Each side of a robot's forearm has a cast cover over a wrist drive. Its seal keeps water out, and also keeps gear grease away from the motor. Origin is the wrist axis, x forward, z up. The joint's outline runs from a rounded tip at x = 73 back to x = −369.5, 120 mm high, with corners at (70, ±44), (18, ±60) and (−369.5, ±60) rounded 20, 90 and 9 mm. The cover's rim is 6.4 mm wide. M4 screws sit at (59, ±28) and at z = ±52 for x = −26, −64, −140, −227 and −361.5, in bosses of 12 mm. In axes tilted 9°, rising toward the rear, a cross wall lies 103.5 to 113.5 mm behind the origin. A gear carrier with its own seals crosses it in a gap 30 mm wide, centred 30 mm below the tilted axis. IP67. Two per robot, alike by a half turn about x; 800 a year.

Grease on one side and cleaning agents on the other point to FKM. The cover is held by twelve screws, so solid 1 mm sheet will do, squeezed to about 0.8.

The rim band is 6.4 mm wide, set 0.6 mm in from the outline. That is too narrow for a 4.5 mm hole, so each screw has a tab of 5.6 mm radius running to the rim. It leaves over 3 mm of rubber round the hole and matches the cover's boss.

Two strips, 10 mm wide like the cross wall, run in from the top and bottom rims at the same 9° tilt. They stop at the edges of the 30 mm gap, where the carrier's seals take over. As strips and rim are one piece, there is no butt joint for grease to creep through.

The longest pitch between screws is 134.5 mm. Whether the joint stays tight midway is for the leak test. One die serves both sides of the arm.

CAD program (build123d, mm):

```python
"""Wrist gasket, drawn flat: Y here is the arm's z, and Z is the sheet's thickness. Two strips run along the cross wall, up to the carrier's seals."""

import math
from build123d import *

GASKET = 1
CLEAR = {3: 3.4, 4: 4.5, 5: 5.5, 6: 6.6, 8: 9, 10: 11, 12: 13.5, 16: 18}
FOREARM_SPLIT = -370
FOREARM_HALF = 60
PRONG_TIP = 73
WRIST_COVER_HOLES = [(59, 28), (-26, 52), (-64, 52), (-140, 52), (-227, 52), (-361.5, 52)]
CHANNEL_HALF = 15
PRONG_SLOPE = [(PRONG_TIP - 3, 44, 20), (18, FOREARM_HALF, 90)]
GREASE_WALL = (103.5, 113.5)
PINION_OFFSET = 30
DRIVE_SLANT = 9
Z = Vector(0, 0, 1)


def belt(circles, grow=0):
    """The face inside a belt laid anticlockwise round circles (x, y, radius); a negative radius is a hollow corner."""
    circles = [(Vector(x, y), r + grow) for x, y, r in circles]
    normals = []
    for (a, ra), (b, rb) in zip(circles, circles[1:] + circles[:1]):
        normals.append((b - a).normalized().rotate(Axis.Z, -math.degrees(math.acos((ra - rb) / (b - a).length))))
    edges = []
    for k, (centre, r) in enumerate(circles):
        ahead, ahead_r = circles[(k + 1) % len(circles)]
        start, end = centre + normals[k - 1] * r, centre + normals[k] * r
        edges += [Edge.make_tangent_arc(start, Z.cross(normals[k - 1]), end), Edge.make_line(end, ahead + normals[k] * ahead_r)]
    return Face(Wire(edges))


def corners(points):
    """The circles that round a polygon's corners (x, y, radius), for belt()."""
    circles = []
    for k, (x, y, r) in enumerate(points):
        here = Vector(x, y)
        back, ahead = [(Vector(*points[i % len(points)][:2]) - here).normalized() for i in (k - 1, k + 1)]
        centre = here + (back + ahead).normalized() * (abs(r) / math.sin(math.radians(back.get_angle(ahead)) / 2))
        circles.append((centre.X, centre.Y, r))
    return circles


def both_sides(half):
    """An outline from its upper half, listed from right to left."""
    return half + [(x, -y, r) for x, y, r in reversed(half)]


def frame(x, y, wide, high, corner):
    """The circles of a rounded rectangle."""
    return [(x + i * (wide / 2 - corner), y + j * (high / 2 - corner), corner) for i, j in ((1, 1), (-1, 1), (-1, -1), (1, -1))]


def band(circles, outer, inner):
    """The strip between two offsets of an outline."""
    return Face(belt(circles, outer).outer_wire(), [belt(circles, inner).outer_wire()])


def spun(profile, axis=Z, origin=(0, 0, 0)):
    """A solid of revolution from (diameter, position) corners."""
    plane = Plane(origin, z_dir=axis)
    return Solid.revolve(Face(Wire.make_polygon([plane.from_local_coords((d / 2, 0, at)) for d, at in profile])), 360, Axis(origin, axis))


def rod(d, start, end, axis=Z, origin=(0, 0, 0), draft=0):
    return spun([(0, start), (d, start), (d - 2 * abs(end - start) * math.tan(math.radians(draft)), end), (0, end)], axis, origin)


def cut(*solids):
    add(list(solids), mode=Mode.SUBTRACT)


def above_and_below(points):
    return [(x, way * z) for x, z in points for way in (1, -1)]


PRONG_SIDE = corners([(PRONG_TIP, 0, 120), *both_sides([*PRONG_SLOPE, (FOREARM_SPLIT + 0.5, FOREARM_HALF, 9)])])


def sheet(face, thickness, holes=()):
    """A flat piece with round holes (x, y, diameter)."""
    with BuildPart() as flat:
        extrude(face, thickness, dir=Z)
        cut(*[rod(d, 0, thickness, origin=(x, y, 0)) for x, y, d in holes])
    return flat.part


def sized(points, d):
    return [(x, y, d) for x, y in points]


def gasket_outline(circles, width, holes, m, edge=-0.6, strips=()):
    """A band with a tab to each screw"""
    rim, tab = belt(circles, edge), 1.4 * m
    with BuildSketch() as outline:
        add(band(circles, edge, -width))
        for x, y in holes:
            near = rim.outer_wire().distance_to_with_closest_points(Vector(x, y))[1]
            add(belt([(x, y, tab), (near.X, near.Y, tab)]) & rim)
        for strip in strips:
            add(strip & rim)
    return outline.sketch.face()


def gasket(circles, width, holes, m, strips=()):
    return sheet(gasket_outline(circles, width, holes, m, strips=strips), GASKET, sized(holes, CLEAR[m]))


start, end = GREASE_WALL
strips = [Rot(0, 0, -DRIVE_SLANT) * belt(frame(-(start + end) / 2, way * (CHANNEL_HALF + 50) - PINION_OFFSET, end - start, 100, 1)) for way in (1, -1)]

result = gasket(PRONG_SIDE, 7, above_and_below(WRIST_COVER_HOLES), 4, strips=strips)
```
